This part closes the bottom of a drone's flameproof motor and carries the stator; heights count from the arm's axis, on the rotor's axis. Above it sits a can with a 100 mm bore and its lower face at z = -28, below it a bracket at z = -31 that is open within 95 mm, and four M3 screws of class 12.9 on an 80 mm square pass through bracket and base into the can. It must hold a stator with a 34 mm bore from z = 14 to 29, which turns against it with up to 3.3 N m and has to lose its heat to the can, and a sliding 28 × 8 mm bearing from z = 2 to 10 with a wave spring under it. The joint must hold back a hydrogen explosion of 8 bar over at least 12.5 mm and keep rain out, and the shell is tested at 12 bar; 360 a year.

The heat has to travel from stator to can, and the explosion pushes on the same part, so I make it an upturned cup in one piece of 6061. It is turned from bar, then its ears are milled and drilled.

A tower 38 mm across steps down to a 33.9 mm seat, on which the stator is bonded against a shoulder. The bearing slides in a bore inside the tower, with room for its spring. The plate is 4.5 mm thick out to 64 mm across, where all the heat passes through a short circumference, and 2.5 mm beyond.

The spigot is 16.5 mm long with 0.04 mm of play. Its O-ring groove lies close to the flange, which leaves 13 mm of flame path. The hollow below is open to the air and saves mass. Pressure on the 100 mm bore gives 6.3 kN, or 1.6 kN a screw before prying. In the test at 12 bar it is 9.4 kN, or 2.4 kN a screw before prying, against a proof load of 4.9 kN for M3 of class 12.9.

The model, in build123d:

```python
"""Motor base. An upturned cup, whose hollow is open to the air."""

import math
from build123d import *

CLEAR = {3: 3.4, 4: 4.5, 5: 5.5, 6: 6.6}  # ISO 273 medium
LEAD = 0.5  # lead-in of bores and spigots
BOND = 0.1  # glue line under the stator, on the diameter
POD_GAP = 0.04
ROOT_FILLET = 3  # where an ear meets the round flange
POD_Z = -31
CAN_R = 51.5
CAN_BORE_R = 50
CAN_Z = -28
POD_SCREW = 40
EAR_R = 3.5
POD_SCREWS = [(x, y) for x in (-POD_SCREW, POD_SCREW) for y in (-POD_SCREW, POD_SCREW)]
POD_SPIGOT = 16.5
POD_SPIGOT_WALL = 2.5
POD_WALL = 2.5
POD_GROOVE = (2, 1.1)
GROOVE_LAND = 1
STATOR_BORE = 34
STATOR_Z = 14
STACK = 15
TOWER_R, TOWER_ROOF, TOWER_HOLLOW = 19, 0.5, 22
HEAT_PLATE_R, HEAT_PLATE_T = 32, 4.5  # tower and plate lead the stator's heat to the can, at 0.7 K/W
ROTOR_BEARING = (12, 28, 8, 17.1)  # 6001: bore, outside, width, inner ring
HIGH = (Align.CENTER, Align.CENTER, Align.MAX)


def top(z):
    return Plane.XY.offset(z)


def turned(profile, mode=Mode.ADD):
    """Revolves a list of (radius, z) about z."""
    with BuildSketch(Plane.XZ) as section:
        Polygon(*profile, align=None)
    revolve(section.sketch, Axis.Z, mode=mode)


def drilled(face, spots, d, depth):
    with Locations(face), Locations(*spots):
        Cylinder(d / 2, depth, align=HIGH, mode=Mode.SUBTRACT)


def ring_groove(radius, root, way, groove):
    """The O-ring groove of a spigot that runs from z = root the given way."""
    near, far = root + way * GROOVE_LAND, root + way * (GROOVE_LAND + groove[0])
    return [(radius - groove[1], near), (radius + 1, near), (radius + 1, far), (radius - groove[1], far)]


def eared_outline():
    """Flange of the base: round, with an ear for each screw."""
    with BuildSketch() as outline:
        Circle(CAN_R)
        for angle in (45, 135):
            SlotCenterToCenter(2 * math.hypot(POD_SCREW, POD_SCREW), 2 * EAR_R, rotation=angle)
        fillet([v for v in outline.vertices() if abs(math.hypot(v.X, v.Y) - CAN_R) < 1e-3 and min(abs(v.X), abs(v.Y)) > 1], ROOT_FILLET)
    return outline.sketch


POD_SPIGOT_R, POD_ROOM_R = CAN_BORE_R - POD_GAP / 2, CAN_BORE_R - POD_SPIGOT_WALL
BEARING_R = ROTOR_BEARING[1] / 2  # the outer ring slides in, so that the spring under it can push it up
STATOR_SEAT_R, TOWER_TOP, BASE_TOP = (STATOR_BORE - BOND) / 2, STATOR_Z + STACK, CAN_Z + POD_SPIGOT
BASE_OUTSIDE = [(STATOR_SEAT_R - LEAD, TOWER_TOP), (STATOR_SEAT_R, TOWER_TOP - LEAD), (STATOR_SEAT_R, STATOR_Z), (TOWER_R, STATOR_Z), (TOWER_R, BASE_TOP),
                (POD_SPIGOT_R - LEAD, BASE_TOP), (POD_SPIGOT_R, BASE_TOP - LEAD), (POD_SPIGOT_R, CAN_Z)]
BASE_SEAT = [(BEARING_R + LEAD, TOWER_TOP), (BEARING_R + LEAD, STATOR_Z - 1.5), (BEARING_R, STATOR_Z - 3), (BEARING_R, TOWER_ROOF)]
BASE_HOLLOW = [(POD_ROOM_R, POD_Z), (POD_ROOM_R, BASE_TOP - POD_WALL), (HEAT_PLATE_R, BASE_TOP - POD_WALL), (HEAT_PLATE_R, BASE_TOP - HEAT_PLATE_T),
               (TOWER_HOLLOW / 2, BASE_TOP - HEAT_PLATE_T), (TOWER_HOLLOW / 2, TOWER_ROOF - POD_WALL)]
BASE_GROOVE = ring_groove(POD_SPIGOT_R, CAN_Z, 1, POD_GROOVE)

with BuildPart() as base:
    with BuildSketch(top(POD_Z)):
        add(eared_outline())
    extrude(amount=CAN_Z - POD_Z)
    turned([(0, TOWER_ROOF), *BASE_SEAT[::-1], *BASE_OUTSIDE, (0, CAN_Z)])  # tower for stator and lower bearing
    turned([(0, POD_Z), *BASE_HOLLOW, (0, BASE_HOLLOW[-1][1])], Mode.SUBTRACT)
    turned(BASE_GROOVE, Mode.SUBTRACT)
    drilled(top(CAN_Z), POD_SCREWS, CLEAR[3], CAN_Z - POD_Z)

result = base.part
```
